Inside a toy chainsaw one piece has to tie two side bars together and carry a smooth guide under each run of the chain. Two friction pins for 4.9 mm holes cross the saw 32 mm apart; the side bars leave 8.2 mm between them. The guides lie 3.8 mm above and below the pins' plane, and each has two 4.8 mm studs, 3.7 mm long, 8 mm on either side of the middle; they grip a 4.9 mm hole by ribs that measure 4.98 mm over. Gears of 13 mm radius turn 24 mm beyond each pin. A finger presses a guide with up to 5 N. 50,000 are needed a year.

The pins run across the saw and the studs run up and down, so the holes must change direction along the beam. I use a 7.6 mm square bar with five holes at 8 mm spacing. The outer two take the pins. The second and fourth, turned by 90 degrees, take the studs: one from above and one from below meet in the same hole, each 3.7 mm long. The middle hole lies crosswise like the outer ones and is free for other builds.

The square section gives both guides a flat seat at exactly 3.8 mm. The ends are rounded about the pins and stay more than 7 mm away from the gears.

Pressed at mid-span, the bar sees 5 N x 32 mm / 4 = 40 N mm. At the middle hole that is less than 1 MPa, so ABS is ample. All holes are recessed at their mouths.

CAD program (CadQuery, mm):

```python
"""Cross beam. The origin lies on one outer pin's axis, midway across the bar; x runs along the bar, y up and down, and z across the saw, along the pins."""

"""Holes in a row along x: "|" is a pin hole along y, "o" a pin hole along z."""

from math import radians, tan
import cadquery as cq

M = 8  # one module of the grid
BLOCK = 7.6  # square section of the cross blocks
HOLE, RECESS = 4.9, 6.1
LAND, STRAIGHT = 6.2, 3  # length of a pin hole between its two recesses, and of its middle that has no draft
DRAFT = 0.6
SLOPE = tan(radians(DRAFT))


def pin_hole():
    """A pin hole along z, with a recess for a collar or lip at each mouth."""
    upper = [(HOLE / 2, STRAIGHT / 2), (HOLE / 2 + SLOPE * LAND / 2, LAND / 2), (RECESS / 2 - 0.02, LAND / 2),
             (RECESS / 2, M / 2), (0, M / 2)]
    lower = [(x, -z) for x, z in reversed(upper)]
    return cq.Workplane("XZ").polyline(upper + lower).close().revolve(360, (0, 0), (0, 1))


holes = "o|o|o"

last = (len(holes) - 1) * M
piece = (
    cq.Workplane("XY", origin=(last / 2, 0, -BLOCK / 2))
    .slot2D(last + BLOCK, BLOCK)
    .extrude(BLOCK)
)
for k, kind in enumerate(holes):
    hole = pin_hole()
    if kind == "|":
        hole = hole.rotate((0, 0, 0), (1, 0, 0), -90)
    piece = piece.cut(hole.translate((k * M, 0, 0)))

result = piece
```
